The large plastic cover of a driverless truck lifts off for service. Its foot must find its place without tools, so steel guides stand up from the chassis. Heights are from the floor.

- The chassis offers a curved steel band, 10 mm thick, with its top at 185 mm. M6 screws come through it from outside at 152 mm; they are 16 mm long under the head.
- The cover's foot carries a plastic rail, 12 mm thick, that rests on the band. It has slots of 23 × 9 mm for the guides.
- Hold the foot against a 300 N pull in any level direction.
- The cover is lifted by only 22 mm before it moves away.
- It is put on by two people who can't see the slots.
- Four guides for each truck, 480 a year.

The guide is a flat steel tongue behind the band, 22 × 8 mm, so it has 1 mm of total play in the slot each way.

It stands 20 mm above the band. That is enough to pass through the 12 mm rail and show 8 mm above it, and it still comes free within the 22 mm lift. The top 6 mm taper in by 3 mm on each side, so along the band the slots find the tongues by feel.

Across the band, the rail would land on top of a square tip, 8 mm thick, if the cover were more than 0.5 mm out. Both broad faces are therefore bevelled too, by 2.5 mm over the same 6 mm. The slots then catch the 3 mm tip from up to 3 mm out, and the tongue keeps its full thickness within the rail.

The worst pull is inward, away from the band. Even if one tongue took all 300 N at the rail's mid-height, 39 mm above the screw, 11,700 N mm on the 171 mm³ left beside the screw hole would be 69 MPa. Mild steel is enough.

One M6 thread through the 8 mm thickness takes the screw, which reaches 6 mm into it. The tongue runs on 17 mm below the screw and so bears against the band on both sides of it. It is cut from plate, bevelled, tapped, and zinc plated, because paint would rub off in the slot.

CAD program (FreeCAD, mm):

```python
"""Cover tongue.

Drawn flat, with y upward from the screw's axis, which is 152 mm above the floor. The face at z = 8 lies against the band.
"""

import FreeCAD as App
import Part
from FreeCAD import Vector

TONGUE_Z = 152
TONGUE = (22, 8, 135, 205)  # width, thickness, foot, tip


def prism(points, direction):
    """A closed outline through the points, extruded."""
    return Part.Face(Part.makePolygon(points + points[:1])).extrude(direction)


def corner_edges(shape, y):
    """The upright edges of the flat piece at height y."""
    return [e for e in shape.Edges
            if abs(e.CenterOfMass.y - y) < 0.01 and abs(e.CenterOfMass.z - thick / 2) < 0.01]


half, thick, foot, tip = TONGUE[0] / 2, TONGUE[1], TONGUE[2] - TONGUE_Z, TONGUE[3] - TONGUE_Z
tongue = prism([
    Vector(half, foot, 0),
    Vector(half, tip - 6, 0),
    Vector(half - 3, tip, 0),
    Vector(-(half - 3), tip, 0),
    Vector(-half, tip - 6, 0),
    Vector(-half, foot, 0),
], Vector(0, 0, thick))
tongue = tongue.makeFillet(3, corner_edges(tongue, foot))
tongue = tongue.makeFillet(2, corner_edges(tongue, tip))

# The tip's broad faces are bevelled too
side = prism([
    Vector(-half, foot, 0),
    Vector(-half, tip - 6, 0),
    Vector(-half, tip, 2.5),
    Vector(-half, tip, thick - 2.5),
    Vector(-half, tip - 6, thick),
    Vector(-half, foot, thick),
], Vector(2 * half, 0, 0))
tongue = tongue.common(side)
tongue = tongue.cut(Part.makeCylinder(6 / 2, thick + 2, Vector(0, 0, -1)))

result = tongue.removeSplitter()
Part.show(result)
```
